This part closes the back of a 40 mm square servo motor, carries the encoder board and keeps motor heat from it. We need 6,000 a year.

Datum: the motor housing's rear face, measured rearward; angles from +X toward +Y.
- Housing: corner grooves of 3.5 mm radius, centred 23 mm out at 135° and 315°. A 19 mm bearing boss, bored 15 mm, stands 1.5 mm proud. Three M2 threads at radius 13.8, at 0°, 120° and 240°.
- Wave washer, 11.8 to 14.6 mm across: seat at 0, 8 N.
- Shaft: 6 mm. A 10 mm hub starts at 4.5.
- Board: 30 mm across, front face at 15.5; three 2.2 mm tapping screws at radius 12.5, at 60°, 180° and 300°. A 19 mm disc turns just ahead.
- Rear cover: starts at 7, with 4.7 mm counterbores round M2.5 screws at (16.5, 8.5) and (-16.5, -8.5). A 1 mm rubber gasket, 1.2 mm wide, seals the edge.

The part must insulate, stay stiff when warm and hold three positions at once, so it is moulded in glass-filled PBT. Wall and floor are 2 mm.

A groove 19.16 mm across centres it on the bearing boss with 0.16 mm of play. The ring left inside the groove ends at the datum and backs the wave washer. The 11 mm bore clears the shaft.

Three posts, 4.4 mm across at the top, rise to the board. They have 1.7 mm holes for the tapping screws. Solid posts would sink and cool slowly, so pins hollow them from the front, up to a 1.5 mm web.

At the rear edge a rebate 1.2 mm wide and 0.8 mm deep takes the gasket. The land inside it stops the cover, so the rubber is always squeezed from 1 to 0.8 mm. Two hollow dowels, 4.4 mm across, locate the cover round its own screws.

CAD program (build123d, mm):

```python
"""Encoder base. The black band: it carries the encoder's board and keeps the motor's heat from it.
The origin lies on the shaft's axis, 65 mm ahead of the brief's datum, which is at z = -65; rearward is -Z."""

from math import cos, radians, sin, sqrt, tan
from build123d import *

FRAME = 40
HALF = FRAME / 2
DRAFT = 0.6  # on all four outer sides and on the posts
CORNER_R, GROOVE_EDGE_R, TOP_EDGE_R = 0.8, 2.5, 0.2
GROOVE_R = 3.5
BAND_Z = -65
COVER_Z = -72
MOUNT_PCD = 46
MOUNT_XY = MOUNT_PCD / 2 / sqrt(2)
LEAD_IN = 0.4
CLEAR = {2: 2.3, 2.5: 2.8, 3: 3.4}
REAR_BEARING_Z = -64.4  # the bearing's rear face, on which the wave washer presses
WAVE_GAP = 0.6
WAVE_OD = 14.6
REAR_BOSS_D, REAR_BOSS_Z = 19, -66.5
BASE_WALL, BASE_FLOOR, CUP_D, CUP_BORE_D, CUP_T, CUP_PLAY = 2, 2, 22.4, 11, 1.5, 0.16
BEAD_W = 1.2
BEAD_FITTED = 0.8
CUP_FLOOR_Z, WAVE_SEAT_Z = REAR_BOSS_Z - 0.3, REAR_BEARING_Z - WAVE_GAP
BASE_SCREW_R = 13.8
BASE_SCREW_ANGLES = (0, 120, 240)
POST_R, POST_ANGLES, POST_D, POST_HOLE_D, POST_HOLE_DEPTH, POST_CORE_D = 12.5, (60, 180, 300), 4.4, 1.7, 6.5, 2.4
BOARD_Z = -80.5
COVER_SPOTS = [(16.5, 8.5), (-16.5, -8.5)]
COLUMN_D, DOWEL_D, DOWEL_PLAY, DOWEL_L = 6.4, 4.7, 0.3, 1.2
BOTTOM = (Align.CENTER, Align.CENTER, Align.MIN)
TOP = (Align.CENTER, Align.CENTER, Align.MAX)


def polar(radius, angle):
    return radius * cos(radians(angle)), radius * sin(radians(angle))


def circle_of(radius, angles):
    return [polar(radius, a) for a in angles]


def lean(length, angle=DRAFT):
    """How far a drafted wall moves over a length."""
    return abs(length) * tan(radians(angle))


def round_off(sketch, points, radius):
    """Fillets the corners of the open sketch that lie nearest the points."""
    fillet([sketch.vertices().sort_by_distance((x, y, 0))[0] for x, y in points], radius)


def half_section(points, rounded=(), radius=0.8):
    """A turned outline from (radius, z) corners, ready to revolve."""
    with BuildSketch(Plane.XZ) as section:
        clockwise = sum(a[0] * b[1] - b[0] * a[1] for a, b in zip(points, points[1:] + points[:1])) < 0
        Polygon(*(points[::-1] if clockwise else points), align=None)
        if rounded:
            round_off(section, [points[k] for k in rounded], radius)
    return section.sketch


def from_behind(spots, station):
    """Places on a face that looks to the rear, with z pointing out of it."""
    return [Location((x, y, station), (180, 0, 0)) for x, y in spots]


def frame_section(station, inset, groove_r=GROOVE_R, top_inset=0.0, edge_r=GROOVE_EDGE_R, top_edge_r=TOP_EDGE_R):
    """The body's outline: a square with a screw groove in two opposite corners."""
    side, top, wall = HALF - inset, HALF - top_inset, MOUNT_XY - groove_r - inset
    with BuildSketch(Plane.XY.offset(station)) as section:
        with Locations((-side, -side)):
            Rectangle(2 * side, side + top, align=Align.MIN)
        round_off(section, [(side, top), (-side, -side)], CORNER_R)
        if groove_r:
            with Locations((-wall - HALF / 2, wall + HALF / 2), (wall + HALF / 2, -wall - HALF / 2)):
                RectangleRounded(HALF, HALF, groove_r + inset, mode=Mode.SUBTRACT)
            round_off(section, [(-side, wall), (wall, -side), (side, -wall)], edge_r)
            round_off(section, [(-wall, top)], top_edge_r)
        else:
            round_off(section, [(-side, top), (side, -side)], CORNER_R)
    return section.sketch


def frame_room(mouth, floor, wall, draft):
    """The room inside an even wall, narrowing from its mouth."""
    insets = ((mouth, wall), (floor, wall + lean(floor - mouth, draft)))
    with BuildPart() as room:
        loft([frame_section(z, i, top_inset=i, edge_r=CORNER_R, top_edge_r=CORNER_R) for z, i in insets], ruled=True)
    return room.part


def bead_opening(station):
    return frame_section(station, BEAD_W, top_inset=BEAD_W, edge_r=GROOVE_EDGE_R - BEAD_W, top_edge_r=CORNER_R)


def encoder_base_skin():
    """The land inside the gasket's rebate stops the rear cover."""
    rebate = COVER_Z + BEAD_FITTED
    with BuildPart() as skin:
        loft([frame_section(z, lean(z - rebate), top_inset=lean(z - rebate)) for z in (BAND_Z, rebate)], ruled=True)
        extrude(bead_opening(COVER_Z), amount=BEAD_FITTED)
    return skin.part


def base_cup():
    """The groove that centres the encoder base on the bearing boss; the ring inside it backs the wave washer."""
    seat, ring = (REAR_BOSS_D + CUP_PLAY) / 2, WAVE_OD / 2
    with BuildPart() as cup:
        revolve(half_section([(ring, WAVE_SEAT_Z), (seat + LEAD_IN, BAND_Z), (seat, BAND_Z - LEAD_IN), (seat, CUP_FLOOR_Z), (ring, CUP_FLOOR_Z)]), Axis.Z)
    return cup.part


def post_core():
    """Hollows a board post from the front, up to a web under the screw's hole."""
    with BuildPart() as core:
        depth = BAND_Z - BOARD_Z - POST_HOLE_DEPTH - CUP_T
        Cone(POST_CORE_D / 2 - lean(depth, 1), POST_CORE_D / 2, depth, align=TOP)
    return core.part


floor, back = BAND_Z - BASE_FLOOR, CUP_FLOOR_Z - CUP_T
with BuildPart() as base:
    add(encoder_base_skin())
    add(frame_room(COVER_Z, floor, BASE_WALL, 1), mode=Mode.SUBTRACT)
    with Locations((0, 0, floor)):
        Cone(CUP_D / 2 - lean(floor - back, 3), CUP_D / 2, floor - back, align=TOP)
    with Locations(from_behind(circle_of(POST_R, POST_ANGLES), floor)):
        Cone(POST_D / 2 + lean(floor - BOARD_Z), POST_D / 2, floor - BOARD_Z, align=BOTTOM)
    with Locations(from_behind(COVER_SPOTS, floor)):
        columns = Cone(COLUMN_D / 2, COLUMN_D / 2 - lean(floor - COVER_Z, 1), floor - COVER_Z, align=BOTTOM, mode=Mode.PRIVATE)
    add(columns & encoder_base_skin())
    with Locations(from_behind(COVER_SPOTS, COVER_Z)):  # hollow dowels locate the cover
        Cylinder((DOWEL_D - DOWEL_PLAY) / 2, DOWEL_L, align=BOTTOM)
    with Locations(from_behind(COVER_SPOTS, BAND_Z)):
        Cylinder(CLEAR[2.5] / 2, BAND_Z - COVER_Z + DOWEL_L, align=BOTTOM, mode=Mode.SUBTRACT)
    add(base_cup(), mode=Mode.SUBTRACT)
    with Locations((0, 0, BAND_Z)):
        Hole(CUP_BORE_D / 2)
        with Locations(circle_of(BASE_SCREW_R, BASE_SCREW_ANGLES)):
            Hole(CLEAR[2] / 2)
        with Locations(circle_of(POST_R, POST_ANGLES)):
            add(post_core(), mode=Mode.SUBTRACT)
    with Locations(from_behind(circle_of(POST_R, POST_ANGLES), BOARD_Z)):
        Cylinder(POST_HOLE_D / 2, POST_HOLE_DEPTH, align=TOP, mode=Mode.SUBTRACT)

result = base.part
```
